Design the lid that closes a flat server drive and takes heat from its upper chips. Datum: centre of the outer face, x to the connector, z into the drive, mm.
- It lies in a channel 31.59 wide at z 0, narrowing 2° a side with depth; body ends x ±52.4, end sills z 7.3.
- Lips inside its ends: tops z 5.94, outer faces x ±50.93 at z 6.95.
- It seats on the board, z 3.97, 30.5 wide, ends x ±50.5; ground rails y ±14.5, contacts at most 9 apart.
- Tongue 18.5 wide, 1.57 thick, centred y −4.46, leaves at +x.
- Lights at −x, y −5.09, need 3 wide from z 2.5 inwards.
- Six M1.6 thread-forming screws, x −47, −3, 47, y ±12.6, stand 2.37 out of the board.
- Pads 19.5×27×1.5 at (10.5,0), (34,0), squeezed 0.45 on 1.2 high chips.
- Thumb press 100 N.
- 200,000 a year.

Heat and the thumb press both ask for metal, and the volume pays for a die: aluminium A380, die cast. The roof is 1.5 mm thick. A strip as wide as its 29 mm span between the rails sees about 67 MPa under 100 N, well below yield.

The long sides stop at z 3.7, short of the board, so they take none of its width. The end walls go on to z 6.95, leaving 0.35 mm over the sills, so the lid bears only on its faced seats at z 3.97. Tongue notch and light window both open at the free edge, and the die needs no slides. The window's draft takes width from the lights, though: with a WINDOW_W of 3 it would be 2.51 mm wide at z 2.5 and 2.82 mm at the free edge, not the 3 mm they need. So WINDOW_W is 3.5, which leaves 3.01 mm at the narrow end and 3.32 mm at the free edge.

Two lands at z 1.72 leave 1.05 mm for each pad. They run out into the long sides, which also spreads the heat. Pilot holes of 1.45 mm are 2.9 mm deep: 0.53 mm beyond the screw tips, with 1.07 mm of metal left, less the drill's point.

The model, in FreeCAD:

```python
"""Cover. Drawn open side up, its show face at z = 0."""

import FreeCAD as App
import Part
from FreeCAD import Vector
from math import radians, tan

CASE_L, CASE_W, CASE_H = 104.8, 33.75, 9.5  # the drive's whole body, lid included
TAB_T = 2.2
LED_Y = CASE_W / 2 - 11.79
WINDOW_W, WINDOW_TOP = 3.5, 7  # both LEDs shine through it; the draft leaves them 3 at the narrow end
WALL, CORNER_R, EDGE = 1, 0.5, 0.25  # the dies part at EDGE from each broad face
FLOOR, POCKET_R, ROOT_R = 1.5, 2, 0.6
DRAFT, SEAM_DRAFT, CORE_DRAFT = 1, 2, 4  # outside, between the halves, in pockets
SIDE_LEAN = (CASE_H - EDGE) * tan(radians(DRAFT))
FOOT_W = CASE_W + SIDE_LEAN  # the drafted sides are CASE_W apart at half height
SEAM, SILL_GAP = 0.15, 0.35  # the cover seats on the board, clear of the base's sides and sills
CHANNEL_W = FOOT_W - 2 * (WALL + SIDE_LEAN)
COVER_L, COVER_W = CASE_L - 0.2, CHANNEL_W - 2 * SEAM
SKIRT_H = 3.7
NOTCH_W, NOTCH_TOP = 19.5, 5.9
BOARD_T, BOARD_Z = 1.57, 3.96
BOARD_TOP = BOARD_Z + BOARD_T
TONGUE_Y = CASE_W / 2 - 12.415
SCREW_X, BOSS_Y = (-47, -3, 47), 12.6
SCREWS = [(x, y) for x in SCREW_X for y in (-BOSS_Y, BOSS_Y)]
PILOT_D, PILOT_DEPTH, PILOT_MOUTH_D = 1.45, 2.9, 1.85
COVER_BOSS_W = 4.6
SEAT_D = 4
RAIL_Y, POST_W, POST_SEAT_D, POST_GAPS = 14.5, 1.5, 1, 6
POSTS = [(a + (b - a) * k / POST_GAPS, y) for a, b in zip(SCREW_X, SCREW_X[1:]) for k in range(1, POST_GAPS)
         for y in (-RAIL_Y, RAIL_Y)]
CHIP_H = 1.2
FLASH_X = 10.5
CONTROLLER_AT = (34, TONGUE_Y, "top")
PAD_T = 1.5
PAD_SQUEEZE = 0.45
LAND_RIM = 0.5
PAD_SIZE, PAD_AT = (19.5, 27), [(FLASH_X, 0, "bottom"), (FLASH_X, 0, "top"), (CONTROLLER_AT[0], 0, "top")]
PAD_GAP = PAD_T - PAD_SQUEEZE
UP = Vector(0, 0, 1)


def prism(points, run):
    return Part.Face(Part.makePolygon(points + points[:1])).extrude(run)


def rounded_block(length, width, radius, z, rise, draft):
    """Block with rounded corners, sized at its foot, its sides leaning in by draft."""
    x, y, top = length / 2 - radius, width / 2 - radius, z + rise
    top_radius = radius - rise * tan(radians(draft))
    parts = [
        prism([Vector(-x, -y - radius, z), Vector(-x, y + radius, z),
               Vector(-x, y + top_radius, top), Vector(-x, -y - top_radius, top)], Vector(2 * x, 0, 0)),
        prism([Vector(-x - radius, -y, z), Vector(x + radius, -y, z),
               Vector(x + top_radius, -y, top), Vector(-x - top_radius, -y, top)], Vector(0, 2 * y, 0)),
    ]
    for k, (cx, cy) in enumerate(((x, y), (-x, y), (-x, -y), (x, -y))):
        centre = Vector(cx, cy, z)
        corner = Part.makeCone(radius, top_radius, rise, centre, UP, 90)
        parts.append(corner.rotated(centre, UP, 90 * k))
    return parts[0].multiFuse(parts[1:]).removeSplitter()


def boss_pattern(places, width, reach):
    """Bosses that run outward into the wall at y = reach."""
    rise = SKIRT_H - FLOOR
    wide = width / 2
    narrow = wide - rise * tan(radians(CORE_DRAFT))
    bosses = []
    for x, y in places:
        run = reach - abs(y)
        centre = Vector(x, y, FLOOR)
        nose = Part.makeCone(wide, narrow, rise, centre, UP, 180)
        bosses.append(nose.rotated(centre, UP, 180 if y > 0 else 0))
        bosses.append(prism(
            [Vector(x - wide, y, FLOOR), Vector(x + wide, y, FLOOR),
             Vector(x + narrow, y, SKIRT_H), Vector(x - narrow, y, SKIRT_H)],
            Vector(0, run if y > 0 else -run, 0),
        ))
    return bosses


height, seat = CASE_H - TAB_T - SILL_GAP, CASE_H - BOARD_TOP
rim = WALL + (height - EDGE) * tan(radians(SEAM_DRAFT))

# Shell
cover = rounded_block(COVER_L, COVER_W, CORNER_R, EDGE, height - EDGE, SEAM_DRAFT)
foot = rounded_block(COVER_L - 2 * EDGE, COVER_W - 2 * EDGE, CORNER_R - EDGE, 0, EDGE, -45)
lean = (height - FLOOR) * tan(radians(CORE_DRAFT))
pocket = rounded_block(
    COVER_L - 2 * (rim + lean), COVER_W - 2 * (rim + lean), POCKET_R - lean, FLOOR, height - FLOOR, -CORE_DRAFT
)
pocket = pocket.makeFillet(ROOT_R, [e for e in pocket.Edges if e.BoundBox.ZMax < FLOOR + 0.01])
cover = cover.fuse(foot).cut(pocket).removeSplitter()

# The long sides stop short of the board
half_top = COVER_L / 2 - rim
half_bottom = half_top - (height - SKIRT_H) * tan(radians(CORE_DRAFT))
cover = cover.cut(prism(
    [Vector(-half_bottom, -COVER_W / 2, SKIRT_H), Vector(half_bottom, -COVER_W / 2, SKIRT_H),
     Vector(half_top, -COVER_W / 2, height), Vector(-half_top, -COVER_W / 2, height)],
    Vector(0, COVER_W, 0),
)).removeSplitter()

# Notch for the tongue, window for the LEDs
for end, y, width, top in ((1, TONGUE_Y, NOTCH_W, NOTCH_TOP), (-1, LED_Y, WINDOW_W, WINDOW_TOP)):
    wide = width / 2
    narrow = wide - top * tan(radians(SEAM_DRAFT))
    cover = cover.cut(prism(
        [Vector(0, -y - narrow, CASE_H - top), Vector(0, -y + narrow, CASE_H - top),
         Vector(0, -y + wide, CASE_H), Vector(0, -y - wide, CASE_H)],
        Vector(end * CASE_L / 2, 0, 0),
    ))

# Heat lands
land_top = seat - CHIP_H - PAD_GAP
land_wide = PAD_SIZE[0] / 2 + LAND_RIM
land_narrow = land_wide - (land_top - FLOOR) * tan(radians(CORE_DRAFT))
land_y = (COVER_W - WALL) / 2
lands = [
    prism(
        [Vector(x - land_wide, -land_y, FLOOR), Vector(x + land_wide, -land_y, FLOOR),
         Vector(x + land_narrow, -land_y, land_top), Vector(x - land_narrow, -land_y, land_top)],
        Vector(0, 2 * land_y, 0),
    )
    for x, y, face in PAD_AT if face == "top"
]
cover = cover.multiFuse(lands).removeSplitter()

# Bosses and posts, and their seats for the board's ground pads and rails
for places, width, seat_d in ((SCREWS, COVER_BOSS_W, SEAT_D), (POSTS, POST_W, POST_SEAT_D)):
    bosses = boss_pattern(places, width, (COVER_W - WALL) / 2)
    seats = [Part.makeCylinder(seat_d / 2, seat - SKIRT_H, Vector(x, y, SKIRT_H)) for x, y in places]
    cover = cover.multiFuse(bosses).removeSplitter().multiFuse(seats).removeSplitter()

# Blind pilot holes, in which the screws form their thread
for x, y in SCREWS:
    mouth = Vector(x, y, seat)
    pilot = Part.makeCylinder(PILOT_D / 2, PILOT_DEPTH, mouth, -UP)
    countersink = Part.makeCone(PILOT_MOUTH_D / 2, 0, PILOT_MOUTH_D / 2, mouth, -UP)
    cover = cover.cut(pilot).cut(countersink)

result = cover.removeSplitter()
Part.show(result)
```
